On two fingers of a robot hand, one side of the knuckle also has to anchor a link in front of the palm. This part does both.

Everything is measured from the knuckle's axis, with the finger pointing up. A brass bush of 4.42 mm, fixed to the finger, turns in this part through 41.5°, thousands of times a day. The palm is a 4 mm plate whose back face lies 11 mm in front of the axis; it can be cut to suit between 18 mm below and 16 mm above. The link's fixed pin is 24 mm in front of the axis and 10.5 mm above it. It is held by an M2 sleeve nut with a 3 mm barrel, 2.5 mm long.

In a grip the link pushes its fixed pin forward and down with up to 30 N, and lifts the finger as much. The finger's rod lifts the knuckle with up to 65 N more. We need 800 a year.

The anchor lies in front of the palm and the knuckle behind it, so the part has to pass through. I fix it with two tabs, 14.5 mm apart, and let the upper one run on through the palm as a lug, 6.5 mm high, to the link's pin. One flat piece then holds pin and knuckle at their exact distance.

It is laser-cut from 3 mm acrylic, just thicker than the sleeve nut's barrel is long. The lug leaves 1.7 mm round the pin's 3.1 mm hole, which is drilled.

The knuckle's bore is reamed to 4.5 mm, because a laser-cut hole is too rough and tapered to run on. Rod and link together load it with up to 65 + 30 = 95 N, so the bush presses with 95 / (4.5 x 3) = 7.0 MPa.

Two slots for M2 nuts, one between the tabs and one near the lower end, draw the plate tight against the palm.

The model, in FreeCAD:

```python
"""Lug plate."""

import math
import FreeCAD as App
import Part
from FreeCAD import Vector

THICK = 4
THIN = 3
SLOT_PLAY, TAB_LEAD = 0.3, 0.5  # of a tab in its slot; the chamfer of its corners
NUT = {2: (4, 1.6), 2.5: (5, 2), 3: (5.5, 2.4)}  # ISO 4032: across flats, high
SLEEVE_NUT = {2: (3, 2.5, 5.5, 0.5), 3: (4, 3.5, 8, 0.8)}  # barrel across and long, flat head across flats and high
NUT_HOLE = {d: sizes[0] + 0.1 for d, sizes in SLEEVE_NUT.items()}
T_SLOT_NUT, T_SLOT_DEPTH = 3, 6.8  # from the plate's edge to the nut, and to the end of the screw's slot
PALM_Y = -1  # front face
KNUCKLE_Y = 14
KNUCKLE_BOSS = 5.5
ROOT_TAB_W = 6.5
ROOT_TAB_PITCH = 14.5
ROOT_SCREWS = (3.25, -12)  # the first lies between the two tabs
ROOT_HIGH, ROOT_LOW = 15.5, -17
KNUCKLE_BORE = 4.5


def polar(r, degrees, centre=(0, 0)):
    return Vector(centre[0] + r * math.cos(math.radians(degrees)), centre[1] + r * math.sin(math.radians(degrees)), 0)


def both_sides(right):
    """A symmetric outline from its right half."""
    return right + [(-x, y) for x, y in reversed(right)]


def contour(circles):
    """The face within the tangents round circles (x, y, r), counter-clockwise; r = 0 is a corner."""
    ways = [math.degrees(math.atan2(b[1] - a[1], b[0] - a[0]) - math.acos((a[2] - b[2]) / math.dist(a[:2], b[:2]))) for a, b in zip(circles, circles[1:] + circles[:1])]
    edges = []
    for k, (x, y, r) in enumerate(circles):
        come, go, after = ways[k - 1], ways[k], circles[(k + 1) % len(circles)]
        if r:
            half = come + (go - come) % 360 / 2
            edges.append(Part.Arc(*[polar(r, way, (x, y)) for way in (come, half, go)]).toShape())
        edges.append(Part.LineSegment(polar(r, go, (x, y)), polar(after[2], go, after[:2])).toShape())
    return Part.Face(Part.Wire(edges))


def tongue(wide, long):
    """From the origin toward +y, with a round end."""
    r = wide / 2
    a, b = Vector(-r, 0, 0), Vector(r, 0, 0)
    c, d = Vector(r, long - r, 0), Vector(-r, long - r, 0)
    edges = [
        Part.LineSegment(a, b).toShape(),
        Part.LineSegment(b, c).toShape(),
        Part.Arc(c, Vector(0, long, 0), d).toShape(),
        Part.LineSegment(d, a).toShape(),
    ]
    return Part.Face(Part.Wire(edges)).extrude(Vector(0, 0, THIN))


def t_slot(d, sheet):
    """The cut for a screw and its nut, from a plate's edge at the origin toward +y."""
    flats, high = NUT[d]
    wide = flats + 0.1
    nut = Part.makeBox(wide, max(high + SLOT_PLAY, 0.7 * sheet + 0.05), sheet, Vector(-wide / 2, T_SLOT_NUT, 0))
    return tongue(max(d + 0.2, 0.7 * sheet + 0.1), T_SLOT_DEPTH).fuse(nut)


def tab(wide, long):
    """From a plate's edge at the origin toward -y, with a lead-in."""
    points = [Vector(x, y, 0) for x, y in both_sides([(wide / 2 - TAB_LEAD, -long), (wide / 2, TAB_LEAD - long), (wide / 2, 0)])]
    return Part.Face(Part.makePolygon(points + points[:1])).extrude(Vector(0, 0, THIN))


def flat(shape, x, y, turn=0):
    return shape.transformed(App.Placement(Vector(x, y, 0), App.Rotation(Vector(0, 0, 1), turn)).toMatrix())


ROOT_FACE = PALM_Y + THICK - KNUCKLE_Y  # where a root plate meets the palm plate
ROOT_TOP = [(-7, ROOT_HIGH - 2, 2), (ROOT_FACE, ROOT_HIGH, 0)]
ROOT_OUTLINE = [(ROOT_FACE, ROOT_LOW, 0), (-4, ROOT_LOW + 2, 2), (0, 0, KNUCKLE_BOSS), *ROOT_TOP]
anchor = (-24, 10.5)

palm_tab, nut_slot = tab(ROOT_TAB_W, THICK), t_slot(2, THIN)
lug = tongue(ROOT_TAB_W, ROOT_FACE - anchor[0] + ROOT_TAB_W / 2)

plate = contour(ROOT_OUTLINE).extrude(Vector(0, 0, THIN))
plate = plate.fuse(flat(palm_tab, ROOT_FACE, ROOT_SCREWS[0] - ROOT_TAB_PITCH / 2, -90))
plate = plate.fuse(flat(lug, ROOT_FACE, anchor[1], 90))  # the upper tab goes on in front of the palm
plate = plate.removeSplitter()

for screw in ROOT_SCREWS:
    plate = plate.cut(flat(nut_slot, ROOT_FACE, screw, -90))
plate = plate.cut(Part.makeCylinder(KNUCKLE_BORE / 2, THIN))
plate = plate.cut(Part.makeCylinder(NUT_HOLE[2] / 2, THIN, Vector(*anchor, 0)))

result = plate.removeSplitter()
Part.show(result)
```
